This part closes the top of a walking robot's pelvis and holds the backs of two hip actuators. Datum: midway between the actuator axes, at their output faces, z up, y backward.
- Actuators at x = ±72.5: bodies 120 mm across up to z = 43, rear covers 92 mm across up to z = 53. Ten M4 threads on a 108 mm circle in each shoulder at z = 43.
- A tray below ends at z = 32; its outline has 68 mm radii about the two axes.
- The waist's support, 60 mm wide, lies against the plane y = −64 with ten M4 screws at x = 0, ±10, ±20 and z = 37, 46. Behind, its second leg stands at y = 68, but comes down at y = 64.2 before it is pushed home; its bend needs the space beyond y = 52 above z = 42.
- One cable clip, M3, beside each rear cover.
- Display panels: two M3 screws at x = ±42, z = 43, in the front face y = −68.

Each actuator reacts with 120 N m at peak. The waist adds about 1 kN sideways at the front, shared with the tray. Dry indoor use; 50 a year.

The lid has to seat on two actuators at once and offer a true face to the waist's support, so I mill it from 6061-T6. Fifty a year don't repay a casting pattern when the bores and faces need machining anyway.

It starts at z = 32.3, 0.3 mm above the tray, so it seats on the actuators' shoulders and not on the tray. The top plate is 10 mm thick, flush with the rear covers, which sit in 92.3 mm openings. Counterbores 4 mm deep leave 6 mm under each M4 head. Below the plate the bores are 128 mm, 4 mm clear of the bodies all round, with a 4 mm wall outside them.

Front and rear are notched 70 mm wide to flats at y = ±64. A step down to z = 42 clears the rear bend. The ten front threads are 7 mm deep. Two pockets between the bores take out weight from below and leave 14 mm over them.

CAD program (CadQuery, mm):

```python
"""Pelvis lid."""

import math
import cadquery as cq

HIP_X = 72.5
PITCH = {3: 0.5, 4: 0.7, 5: 0.8, 8: 1.25}
CLEAR = {3: 3.4, 4: 4.5, 5: 5.5, 8: 9}
COUNTERBORE = {3: 6, 4: 7.5, 5: 9}
LEAD_IN = 0.5
R_DEEP = 4.5
BIG_COVER_L = 10
BIG_MOUNT_PCD = 108
BIG_MOUNT_N = 10
BIG_WINDOW_D = 92.3
PELVIS_R, PELVIS_SPLIT, PELVIS_SEAM, PELVIS_H, PELVIS_EDGE = 68, 32, 0.3, 53, 3
NOTCH_W, NOTCH_Y, LID_STEP_Y, LID_STEP_Z = 70, 64, 52, 42
PELVIS_BORE_D, PELVIS_POCKET = 128, [(0, 17), (28, 51), (-28, 51)]
PELVIS_PANEL_X, PELVIS_PANEL_Z = 42, (24, 43)
LID_CLIP = (50.5, 18)
BRIDGE_FRONT_SCREWS = [(x, z) for z in (6, 15, 37, 46) for x in (-20, -10, 0, 10, 20)]


def polar(r, angle):
    return r * math.cos(math.radians(angle)), r * math.sin(math.radians(angle))


def bolt_circle(pcd, count, phase=0):
    return [polar(pcd / 2, phase + 360 * k / count) for k in range(count)]


BIG_MOUNT = bolt_circle(BIG_MOUNT_PCD, BIG_MOUNT_N)


def tapped(body, m, depth, points, y):
    """Threaded holes from the front, starting at y; points are (x, z)."""
    return (
        body.copyWorkplane(cq.Workplane("XZ", origin=(0, y, 0)))
        .pushPoints(points)
        .hole(m, depth)
        .pushPoints(points)
        .hole(m - PITCH[m], depth + 3 * PITCH[m])
    )


def lead_in(body, face, d):
    """Chamfer the mouths of the bores of diameter d in a face."""
    return (
        body.faces(face)
        .edges("%CIRCLE")
        .filter(lambda e: abs(e.radius() - d / 2) < 0.01)
        .chamfer(LEAD_IN)
    )


def rounded_block(width, length, height):
    return (
        cq.Workplane("XY")
        .box(width, length, height, centered=(True, True, False))
        .edges("|Z")
        .fillet(R_DEEP)
    )


def lid_clip(way):
    """On the lid's rim, with its loop outward."""
    x, y = polar(*LID_CLIP)
    return way * (HIP_X + x), y


low, ceiling = PELVIS_SPLIT + PELVIS_SEAM, PELVIS_H - BIG_COVER_L
bottom = cq.Workplane("XY", origin=(0, 0, low))
top = cq.Workplane("XY", origin=(0, 0, PELVIS_H))
hips = [(-HIP_X, 0), (HIP_X, 0)]

lid = (
    bottom.slot2D(2 * HIP_X + 2 * PELVIS_R, 2 * PELVIS_R)
    .extrude(PELVIS_H - low)
    .faces(">Z")
    .edges()
    .fillet(PELVIS_EDGE)
)

# Where the legs of the waist's support lie
notch = rounded_block(NOTCH_W, 20, PELVIS_H)
for y in (NOTCH_Y + 10, -NOTCH_Y - 10):
    lid = lid.cut(notch.translate((0, y, 0)))

# room for the rear bend of the waist's support
step = rounded_block(NOTCH_W, 30, PELVIS_H - LID_STEP_Z)
lid = lid.cut(step.translate((0, LID_STEP_Y + 15, LID_STEP_Z)))

pocket = (
    cq.Workplane("XY", origin=(0, 0, low))
    .polyline(PELVIS_POCKET)
    .close()
    .extrude(ceiling - low - 4)
    .edges("|Z")
    .fillet(R_DEEP)
)
lid = lid.cut(pocket).cut(pocket.mirror("XZ"))

# Bores from below, with a lead-in
lid = (
    lid.copyWorkplane(cq.Workplane("XY", origin=(0, 0, low)))
    .pushPoints(hips)
    .circle(PELVIS_BORE_D / 2)
    .cutBlind(ceiling - low)
)
lid = lead_in(lid, "<Z", PELVIS_BORE_D)

# Opening and ten counterbored holes over each hip
lid = lid.copyWorkplane(top).pushPoints(hips).hole(BIG_WINDOW_D, BIG_COVER_L)
lid = lead_in(lid, ">Z", BIG_WINDOW_D)
lid = (
    lid.copyWorkplane(top)
    .pushPoints([(hip + x, y) for hip, _ in hips for x, y in BIG_MOUNT])
    .cboreHole(CLEAR[4], COUNTERBORE[4], 4, BIG_COVER_L)
)

lid = tapped(lid, 4, 7, [p for p in BRIDGE_FRONT_SCREWS if p[1] > PELVIS_SPLIT], -NOTCH_Y)
lid = tapped(lid, 3, 5, [(x, PELVIS_PANEL_Z[1]) for x in (-PELVIS_PANEL_X, PELVIS_PANEL_X)], -PELVIS_R)

lid = (
    lid.copyWorkplane(top)
    .pushPoints([lid_clip(way) for way in (-1, 1)])
    .hole(3, BIG_COVER_L)
)

result = lid
```
